The turning body of a twin-wheel caster. Positions are (distance behind the swivel axis, height above the floor), in mm.
- Balls of 4 mm: thirty above it, at 21 radius and 92.9 high; twenty-four below, at 16.5 radius and 88.5 high. A fixed neck of 13.8 radius passes through, with a flange of 21.7 radius below.
- Axle at (33, 37.5): M6 bolt, clamping a sleeve 52 long. The two 75 mm wheels span 49.
- Brake leaf, 51.4 wide, on a 5 mm rivet at (42.5, 78.5).
- Pedal, 22.2 wide, on a 5 mm rivet at (68.5, 78.5). Its front end rests at 88 high, 54 to 56 behind the axis. Two hooks, 6 to 10 off centre, stop under the fork at 49 to 52.
- Loads: 590 N up at the axle; 300 N down, 32.5 behind the pedal's rivet.
- Strip up to 3 mm; 200,000 a year.

Everything that turns hangs on this piece, so I make it one pressing: 2.5 mm S355, drawn in stages and zinc plated. The legs stand 52 mm apart inside, to clamp the sleeve, and a round nose joins them in front.

The crown is stepped, so that one sheet carries the upper balls on its outer ledge and covers the lower ones. Both grooves are coined to 2.05 mm radius. Its 29 mm hole clears the neck by 0.7 mm.

The pedal's two ears are cut from the deck and wiped down, 23 mm apart, which leaves the pedal 0.4 mm each side. The slits that free them are 3 mm wide with round ends. Between the ears a short tongue carries the released pedal, and the deck's edge beside it stops the hooks.

The axle holes are 6.2 mm and the rivet holes 5.1 mm. They are pierced after forming, so that each pair lines up.

The part in FreeCAD (millimetres):

```python
"""Fork. The origin lies on the swivel axis at the deck's upper face, 88 mm above the floor; x points to the rear, z up.

Only the axle, the two pivots and the rows of balls are listed by their height above the floor.
"""

import math

import FreeCAD as App
import Part
from FreeCAD import Vector

DECK_Z = 88
WHEEL_R = 37.5
AXLE, LEAF_PIVOT, PEDAL_PIVOT = (33, WHEEL_R), (42.5, 78.5), (68.5, 78.5)
BALL_D = 4
TRACK_R = 2.05
UPPER_ROW, LOWER_ROW = (30, 21, 92.9), (24, 16.5, 88.5)  # count, radius, height
FORK_W, FORK_T, FORK_BEND, NOSE_X, FORK_DEEP, FORK_LONG = 57, 2.5, 4.5, 2, 65, 80
CROWN_LINE = [(0, 4.7), (18.3, 4.7, FORK_BEND), (20, 3.3, 2), (24.4, 3.3, 4), (25.3, -3)]
CROWN_ROOT = 2
LEDGE_Z = -7.5  # leg and ear share one edge where a side punch trims both
CROWN_HOLE, AXLE_HOLE = 29, 6.2
LEG = [(-30, -12), (-19, -15.8, 20), (40.8, -70.5, 8.8), (39.6, -20.5, 27), (56, LEDGE_Z)]
NOTCH_X, SLIT, EAR_GAP = 52.5, 3, 23  # laid flat, the ears stand a thickness apart, and as far from the tongue
EAR_X, EAR_ROOT = NOTCH_X + SLIT, EAR_GAP / 2 + FORK_BEND
EAR_LINE = [(EAR_GAP / 2, -20), (EAR_GAP / 2, 0, FORK_BEND), (EAR_ROOT + 0.1, 0)]
EAR = [(EAR_X, LEDGE_Z, 0.7), (59, LEDGE_Z, 2), (69.3, -17.1, 5), (75.9, -7.7, 5), (67.5, -3.3, 2), (66.5, 0)]
DECK_REAR = [(57, FORK_W / 2 + 0.1), (63.3, 21.5, 10), (EAR[-1][0], EAR_ROOT)]
SLIT_END = EAR_ROOT + 0.5
REST_TONGUE = [(NOTCH_X, 4.4, 1.2), (56.5, 4.4, 1.2)]  # carries the front of the released pedal
RIVET_HOLE = 5.1
FORK_HOLES = [(AXLE, AXLE_HOLE), (LEAF_PIVOT, RIVET_HOLE), (PEDAL_PIVOT, RIVET_HOLE)]

X, Y, Z = Vector(1, 0, 0), Vector(0, 1, 0), Vector(0, 0, 1)


def rounded(plane, corners):
    """The face within a closed list of corners (x, y, radius), drawn on a plane given by its two axes."""
    points = [plane[0] * c[0] + plane[1] * c[1] for c in corners]
    outline = []
    first = end = None
    for i, (corner, p) in enumerate(zip(corners, points)):
        a = (points[i - 1] - p).normalize()
        b = (points[(i + 1) % len(points)] - p).normalize()
        r = sum(corner[2:])
        half = a.getAngle(b) / 2
        start = p + a * (r / math.tan(half))
        if i:
            outline.append(Part.LineSegment(end, start))
        else:
            first = start
        end = start
        if r:
            middle = p + (a + b).normalize() * (r / math.sin(half) - r)
            end = p + b * (r / math.tan(half))
            outline.append(Part.Arc(start, middle, end))
    outline.append(Part.LineSegment(end, first))
    return Part.Face(Part.Wire([piece.toShape() for piece in outline]))


def both_ways(face, way):
    """The face extruded by a vector and by its opposite."""
    return face.translated(way * -1).extrude(way * 2)


def flipped(corners):
    return [(u, -v, *r) for u, v, *r in corners[::-1]]


def mirrored(half):
    return half + flipped(half)


def under(line, t):
    """The other face of a sheet of thickness t, which lies to the right of the line."""
    points = [Vector(c[0], c[1], 0) for c in line]
    ways = [(b - a).normalize() for a, b in zip(points, points[1:])]
    other = []
    for corner, p, a, b in zip(line, points, ways[:1] + ways, ways + ways[-1:]):
        p = p + Vector(a.y + b.y, -a.x - b.x, 0) * (t / (1 + a.dot(b)))
        other.append((p.x, p.y, *(r + (t if a.cross(b).z > 0 else -t) for r in corner[2:])))
    return other


def track(balls, side, level):
    """The groove over (side 1) or under (-1) a row of balls, for a piece whose origin lies at that level."""
    _, radius, z = balls
    height = z - level - side * (TRACK_R - BALL_D / 2)
    return Part.makeTorus(radius, TRACK_R, Vector(0, 0, height))


def on_fork(place):
    return place[0], place[1] - DECK_Z


def fork_form(inset):
    """The drawn shell before trimming, filled: its outside at inset 0, its inside at FORK_T."""
    w = FORK_W / 2 - inset
    sides = Part.makePolygon(
        [
            Vector(NOSE_X, -w, -inset),
            Vector(FORK_LONG, -w, -inset),
            Vector(FORK_LONG, w, -inset),
            Vector(NOSE_X, w, -inset),
        ]
    )
    nose = Part.Arc(Vector(NOSE_X, w, -inset), Vector(NOSE_X - w, 0, -inset), Vector(NOSE_X, -w, -inset))
    form = Part.Face(Part.Wire([sides, nose.toShape()])).extrude(Z * (inset - FORK_DEEP))
    bends = [
        e
        for e in form.Edges
        if e.CenterOfMass.z > -inset - 0.001 and e.CenterOfMass.x < FORK_LONG - 0.001
    ]
    form = form.makeFillet(FORK_BEND - inset, bends)
    line = under(CROWN_LINE, inset)
    crown = rounded((X, Z), line + [(0, -10)]).revolve(Vector(0, 0, 0), Z, 360)

    def at_root(edge):
        """Whether the edge is part of the seam between the crown's wall and the deck."""
        on_deck = abs(edge.CenterOfMass.z + inset) < 0.001
        return (on_deck or isinstance(edge.Curve, Part.BSplineCurve)) and all(
            line[-2][0] < math.hypot(p.x, p.y) < line[-1][0] for p in edge.discretize(3)
        )

    form = form.fuse(crown)
    return form.makeFillet(CROWN_ROOT + inset, [e for e in form.Edges if at_root(e)])


notch_x = NOTCH_X + SLIT / 2
ear = rounded((Y, Z), EAR_LINE + under(EAR_LINE, FORK_T)[::-1]).extrude(X * FORK_LONG)
ear = ear.common(
    rounded(
        (X, Z), [(notch_x, 1), (notch_x, -FORK_BEND), (EAR_X, -FORK_BEND), *EAR, (EAR[-1][0], 1)]
    ).extrude(Y * EAR_ROOT)
)

fork = fork_form(0).cut(fork_form(FORK_T))
fork = fork.cut(track(UPPER_ROW, -1, DECK_Z))
fork = fork.cut(track(LOWER_ROW, 1, DECK_Z))

# legs
legs = rounded((X, Z), LEG + [(FORK_LONG, LEG[-1][1]), (FORK_LONG, 10), (LEG[0][0], 10)])
fork = fork.common(both_ways(legs, Y * FORK_W))

# the deck's rear edge, the pedal's notch and the crown's hole
rear = rounded(
    (X, Y),
    mirrored(
        [
            (FORK_LONG, FORK_W),
            (DECK_REAR[0][0], FORK_W),
            *DECK_REAR,
            (notch_x, EAR_ROOT),
            (NOTCH_X, EAR_GAP / 2),
            *REST_TONGUE,
        ]
    ),
)
fork = fork.cut(both_ways(rear, Z * 10))
fork = fork.cut(Part.makeCylinder(CROWN_HOLE / 2, 20, Vector(0, 0, -10)))

fork = fork.fuse(ear).fuse(ear.mirror(Vector(0, 0, 0), Y))

# the round ends of the slits that free the ears
slit_y = SLIT_END - SLIT / 2
slit_sides = Part.makePolygon(
    [
        Vector(EAR_X, slit_y, 0),
        Vector(EAR_X, slit_y - 2 * SLIT, 0),
        Vector(NOTCH_X, slit_y - 2 * SLIT, 0),
        Vector(NOTCH_X, slit_y, 0),
    ]
)
slit_end = Part.Arc(Vector(NOTCH_X, slit_y, 0), Vector(notch_x, SLIT_END, 0), Vector(EAR_X, slit_y, 0))
slit = both_ways(Part.Face(Part.Wire([slit_sides, slit_end.toShape()])), Z * 10)
fork = fork.cut(slit).cut(slit.mirror(Vector(0, 0, 0), Y))

for place, hole in FORK_HOLES:
    x, z = on_fork(place)
    fork = fork.cut(Part.makeCylinder(hole / 2, 2 * FORK_W, Vector(x, -FORK_W, z), Y))

result = fork.removeSplitter()
Part.show(result)
```
